A small teaching robot carries its electronics on a board held by four M3 posts at (±24.5, ±25) mm from the board's centre, y pointing rearward, where a pupil's hand may press with 20 N. The board takes two-pole screw terminals with 1 mm pins 5 mm apart along y, centred at (22.2, −12.4), (22.2, −2.3) and (−22.2, 14.3); a USB-C socket at the front, with 0.5 mm pegs at (±2.89, −23.5); an 18 × 25.5 mm radio module centred on x = −0.5 with its antenna at the rear edge; and two rows of four spare holes at 2.54 mm pitch. Two 1.2 mm battery leads come up from below at about (−11, 26), and screw heads 5.5 mm across at (±7.5, −34.5) on the deck below must stay reachable from above; 1,000 boards are needed yearly.

The posts set the outline. A 57 × 58 mm board puts the centre of every post hole 4 mm from its edges, enough to seat an M3 head fully. Its front edge lies 2.7 mm behind the screw heads on the deck, so a driver still reaches them.

It is 1.6 mm FR4, etched and routed. A 20 N press midway between posts 50 mm apart gives 20 × 50 / 4 = 250 N·mm, or about 10 MPa across the full width, which is little for FR4.

The battery leads need a way up beside the radio module. A notch 3.8 mm wide and 6 mm deep in the rear edge passes both, and being open it lets them slip in sideways instead of being threaded. A matching notch is cut on the antenna's other side. Terminal holes are 1.3 mm for the 1 mm pins, spare holes 1 mm, and the corners have a 3 mm radius.

The part in FreeCAD (millimetres):

```python
"""Controller board."""

import FreeCAD as App
import Part
from FreeCAD import Vector

BOARD_T = 1.6
POST_X, POST_Y = 24.5, 25
M3_HOLE = 3.2
CONTROLLER_W, CONTROLLER_L, CONTROLLER_R = 57, 58, 3
RADIO_X = -0.5
NOTCH_OFFSET, NOTCH_W, NOTCH_DEPTH = 10.5, 3.8, 6  # one each side of the antenna
TERMINAL_X, TERMINAL_PITCH, TERMINAL_HOLE = 22.2, 5, 1.3
TERMINALS = [(TERMINAL_X, -12.4, -90), (TERMINAL_X, -2.3, -90), (-TERMINAL_X, 14.3, 90)]  # left motor, right motor, cell: x, y, turn
USB_Y = -26.1
PORT_ROWS = [(21, 14.2), (16.3, 16.9)]  # two rows of spare holes
PORT_PITCH, PORT_HOLE = 2.54, 1
USB_PEG_X = 2.89
USB_PEG_Y = 2.6
USB_PEG_HOLE = 0.65
SIDES = (1, -1)


def row(count, pitch):
    """Evenly spaced places about 0."""
    return [(k - (count - 1) / 2) * pitch for k in range(count)]


POST_PLACES = [(a * POST_X, b * POST_Y) for b in (-1, 1) for a in SIDES]


def notch(x):
    """Round-ended cutter, open past the board's +y edge."""
    r = NOTCH_W / 2
    end_y = CONTROLLER_L / 2 - NOTCH_DEPTH + r
    open_y = CONTROLLER_L / 2 + NOTCH_DEPTH
    a, b = Vector(x - r, open_y, -1), Vector(x - r, end_y, -1)
    c, d = Vector(x + r, end_y, -1), Vector(x + r, open_y, -1)
    wire = Part.Wire([
        Part.LineSegment(a, b).toShape(),
        Part.Arc(b, Vector(x, end_y - r, -1), c).toShape(),
        Part.LineSegment(c, d).toShape(),
        Part.LineSegment(d, a).toShape(),
    ])
    return Part.Face(wire).extrude(Vector(0, 0, BOARD_T + 2))


def holes(places, diameter):
    """Cutters for holes through the board."""
    return [Part.makeCylinder(diameter / 2, BOARD_T + 2, Vector(x, y, -1)) for x, y in places]


board = Part.makeBox(CONTROLLER_W, CONTROLLER_L, BOARD_T, Vector(-CONTROLLER_W / 2, -CONTROLLER_L / 2, 0))
corners = [e for e in board.Edges if e.BoundBox.ZLength > BOARD_T / 2]
board = board.makeFillet(CONTROLLER_R, corners)

cutters = [notch(RADIO_X + a * NOTCH_OFFSET) for a in SIDES]
cutters += holes(POST_PLACES, M3_HOLE)
cutters += holes([(x, y + pin) for x, y, _ in TERMINALS for pin in row(2, TERMINAL_PITCH)], TERMINAL_HOLE)
cutters += holes([(x, y + pin) for x, y in PORT_ROWS for pin in row(4, PORT_PITCH)], PORT_HOLE)
cutters += holes([(a * USB_PEG_X, USB_Y + USB_PEG_Y) for a in SIDES], USB_PEG_HOLE)

result = board.cut(Part.makeCompound(cutters))
Part.show(result)
```
